This part carries a steered, driven wheel on a small vehicle; one shape must serve all four corners. Datum: where kingpin and axle cross, y outward.

- Wheel bearings: two of 12 × 24 × 6. The axle's shoulder is at y = 9 and the wheel's driver starts at y = 28. Two sleeves 7 mm long, one between the outer rings and one between the inner, keep the bearings apart.
- A retaining plate for the bearings goes on the outer face.
- The axle's inner end, 19 mm across, turns inside the part from y = −4 to 9. Its drive shaft arrives from inboard.
- Kingpins: two shoulder screws, M5 × 9.5, their shoulders on faces 22 mm above and below the axle.
- Tie-rod ball, M4: 30 mm to one side, 6 inboard, its centre 12 mm below the axle; up to 250 N.
- Lock must stop at about 28°, against a carrier post whose outer face is at y = −16.5, 14 mm to the side.
- Wheel load up to 424 N at y = 23.
- Everything fits inside a rim 96 mm in bore.
- 600 a year.

Bearing seats, kingpin faces and steering arm must hold their places to each other, so I mill the part from one block of 6061-T6. At 600 a year a casting would still need all these cuts.

The body is 32 wide and 44 high. Both bearings sit in one bore, 23.99 mm, cut from the wheel's side, so they line up. Their middles are at y = 12 and 25, and the wheel load at 23 falls between them. The outer bearing takes 424 × 11 / 13 = 359 N. A 22 mm throat behind clears the axle's end by 1.5 mm all round.

The kingpin threads have 11 mm of metal, so a 9.5 mm screw ends short of the throat. Two M3 threads hold the retaining plate.

The arm is 12 mm thick and centred on the axle's height, so the part turns over for the other side. Its back edge is shaped to meet the carrier at 28°. Bending at its root is 250 × 14 / 312 = 11 MPa.

The model, in CadQuery:

```python
"""Knuckle."""

import cadquery as cq

PITCH = {2.5: 0.45, 3: 0.5, 4: 0.7, 5: 0.8, 6: 1, 8: 1.25, 10: 1.5}  # ISO coarse threads
POINT = 0.3  # height of a 118 degree drill point over its diameter
BREAK = 0.4  # broken edges and lead-ins
HUB_BEARING = (12, 24, 6)
SEAT_PRESS = 0.01  # of a bearing in its housing
KNUCKLE_W, KNUCKLE_H, KNUCKLE_BACK, KNUCKLE_FRONT, KNUCKLE_NOSE, KNUCKLE_ROUND = 32, 44, 8, 28, 20, 10
KNUCKLE_SEAT = 9
KNUCKLE_THROAT = 21
KEEPER_SCREW = 17.5
STEER_ARM, STEER_ARM_T = (30, 6), 12


def blind_tap(d, depth):
    """The half section of a blind tapped hole, down from its mouth."""
    r = d / 2
    core, deeper = r - PITCH[d] / 2, depth + 2.5 * PITCH[d]
    return [(0, 0), (r, 0), (r, -depth), (core, -depth), (core, -deeper), (0, -deeper - 2 * core * POINT)]


# a point's third number rounds that corner
KNUCKLE_ARM = [(0, 8), (-KNUCKLE_W / 2, 8), (-KNUCKLE_W / 2, 4.5, 3.2), (-STEER_ARM[0] + 2, 4.5, 8), (-STEER_ARM[0] - 7, -STEER_ARM[1] + 3, 6), (-STEER_ARM[0] - 7, -STEER_ARM[1] - 7, 6.5), (-STEER_ARM[0] + 4, -STEER_ARM[1] - 7, 5),
               (-STEER_ARM[0] + 7.5, -KNUCKLE_BACK, 3.2), (0, -KNUCKLE_BACK)]
HUB_SEAT_D = HUB_BEARING[1] - SEAT_PRESS

body = (
    cq.Workplane("XY", origin=(0, -KNUCKLE_BACK, 0))
    .box(KNUCKLE_W, KNUCKLE_BACK + KNUCKLE_FRONT - KNUCKLE_NOSE, KNUCKLE_H, centered=(True, False, True))
    .edges("|Z and <Y")
    .fillet(2)
)
nose = (
    cq.Workplane("XZ", origin=(0, KNUCKLE_FRONT, 0))
    .rect(KNUCKLE_W, KNUCKLE_H)
    .extrude(KNUCKLE_NOSE)
    .edges("|Y")
    .fillet(KNUCKLE_ROUND)
)

arm = cq.Workplane("XY").polyline([p[:2] for p in KNUCKLE_ARM]).close().extrude(STEER_ARM_T / 2, both=True)
for x, y, radius in [p for p in KNUCKLE_ARM if len(p) > 2]:
    arm = arm.edges("|Z").edges(cq.selectors.NearestToPointSelector((x, y, 0))).fillet(radius)

# bearing seat and throat
seat_r, throat_r = HUB_SEAT_D / 2, (KNUCKLE_THROAT + 1) / 2
seat_depth, through = KNUCKLE_FRONT - KNUCKLE_SEAT, KNUCKLE_FRONT + KNUCKLE_BACK
bore = (
    cq.Workplane("XY", origin=(0, KNUCKLE_FRONT, 0))
    .polyline([(0, 0), (seat_r + BREAK, 0), (seat_r, -BREAK), (seat_r, -seat_depth),
               (throat_r, -seat_depth), (throat_r, -through), (0, -through)])
    .close()
    .revolve(360, (0, 0, 0), (0, 1, 0))
)

pivot_holes = cq.Workplane("XY").circle(5 / 2).extrude(KNUCKLE_H / 2, both=True)
steer_hole = cq.Workplane("XY").center(-STEER_ARM[0], -STEER_ARM[1]).circle(4 / 2).extrude(STEER_ARM_T / 2, both=True)

knuckle = body.union(nose).union(arm).cut(bore).cut(pivot_holes).cut(steer_hole)
for side in (1, -1):
    keeper_hole = (
        cq.Workplane("XY", origin=(0, KNUCKLE_FRONT, side * KEEPER_SCREW))
        .polyline(blind_tap(3, 8))
        .close()
        .revolve(360, (0, 0, 0), (0, 1, 0))
    )
    knuckle = knuckle.cut(keeper_hole)

result = knuckle
```
